This fixed ring turns the push of eight pistons into torque in a hydraulic wheel motor. 4,000 are needed a year.

- Rollers: eight, 45° apart, 22 mm diameter, 31 long (29.4 between end rounds, with the last 3.5 mm of each end tapering by 0.025 mm in radius). Their centres make six strokes a turn between radii 78 and 88.8 mm, innermost at 0°.
- The pistons' total flow must stay constant.
- Oil is shut off within 0.3° of each end of stroke; timing may be 0.5° out.
- Roller load: 41 kN radially at peak, 23 kN in steady work, for 5,000 hours in oil.
- Case: clamped between two flat faces, flush with the front one's 256 mm outside. Each face has an O-ring groove from radius 102 to 106 mm, which the ring must cover.
- Twelve M12 bolts on a 230 mm circle, 12° either side of 0°, 60°, 120° and so on.
- Two 10 mm dowels on that circle, at 0° and 180°, pressed into this ring.

Contact stress picks the steel. Near a crest the track is convex with a radius of about 48 mm, and 41 kN over 29.4 mm of roller gives about 2,370 MPa. The rollers' tapered ends carry less than their middle, which sees at most about 2,620 MPa, if the 24 mm between the tapers takes it all. I use 20MnCr5, forged, turned and milled, then case-hardened to 60 HRC, ground and polished.

The lift dwells for 1° at each side of a dead point, which covers the 0.3° shut-off and the 0.5° error. Between dwells it gains speed for 13°, holds for 2° and slows for 13°. Pistons a quarter cycle apart then add up to a constant flow.

The track is this path moved out by the roller's radius. Its troughs reach radius 99.8 mm, 2.2 mm inside the O-ring grooves. Its tightest hollow has a 40 mm radius, which limits cutter and grinding wheel.

A width of 33 mm leaves 1 mm beyond each roller end. The bolt holes are 13.5 mm, with about 13.5 mm of steel to the track. The dowel holes are 0.02 mm under size for the press fit.

CAD program (FreeCAD, mm):

```python
"""Cam ring."""

import FreeCAD as App
import Part
from FreeCAD import Vector
from math import atan2, cos, degrees, radians, sin

BODY_D = 256
CAM_W = 33
BOLT_PCD = 230
BOLT_HOLE = 13.5
BOLT_SPREAD = 12
DOWEL_D = 10
DOWEL_ANGLES = (0, 180)
LOBES = 6
STROKE = 10.8
DWELL = 1
ROLLER_D = 22
ROLLER_LOW = 78


def polar(r, angle):
    return Vector(r * cos(radians(angle)), r * sin(radians(angle)), 0)


LOBE = 360 / LOBES
BOLT_AT = [polar(BOLT_PCD / 2, LOBE * k + way * BOLT_SPREAD) for k in range(LOBES) for way in (-1, 1)]
DOWEL_AT = [polar(BOLT_PCD / 2, a) for a in DOWEL_ANGLES]


def lift(angle):
    """Radius of the roller's centre, and its rise a radian. From a crest: dwell, even gain of speed, steady, even loss, dwell; the flows of all pistons add up to a constant."""
    quarter, a = LOBE / 4, angle % LOBE
    way, a = (1, a) if a <= LOBE / 2 else (-1, LOBE - a)
    near, ramp, top = min(a, LOBE / 2 - a), quarter - 2 * DWELL, STROKE / quarter
    t = min(max(near - DWELL, 0), ramp)
    rise = top * (t * t / (2 * ramp) + max(near - DWELL - ramp, 0))
    return ROLLER_LOW + (rise if a <= quarter else STROKE - rise), way * degrees(top * t / ramp)


def track(angle):
    """A point of the cam: the path of the roller's centre, offset by the roller's radius."""
    r, rate = lift(angle)
    return polar(r, angle) + polar(ROLLER_D / 2 + 0.01, angle - degrees(atan2(rate, r)))


SEAM = 0.4  # chamfer at the joint lines

body = Part.makeCylinder(BODY_D / 2, CAM_W)
body = body.makeChamfer(SEAM, [e for e in body.Edges if isinstance(e.Curve, Part.Circle)])

curve = Part.BSplineCurve()
curve.interpolate(Points=[track(a) for a in range(0, 360, 2)], PeriodicFlag=True)
bore = Part.Face(Part.Wire(curve.toShape())).extrude(Vector(0, 0, CAM_W))

holes = [Part.makeCylinder(BOLT_HOLE / 2, CAM_W, p) for p in BOLT_AT]
holes += [Part.makeCylinder(DOWEL_D / 2 - 0.01, CAM_W, p) for p in DOWEL_AT]

result = body.cut([bore] + holes)
Part.show(result)
```
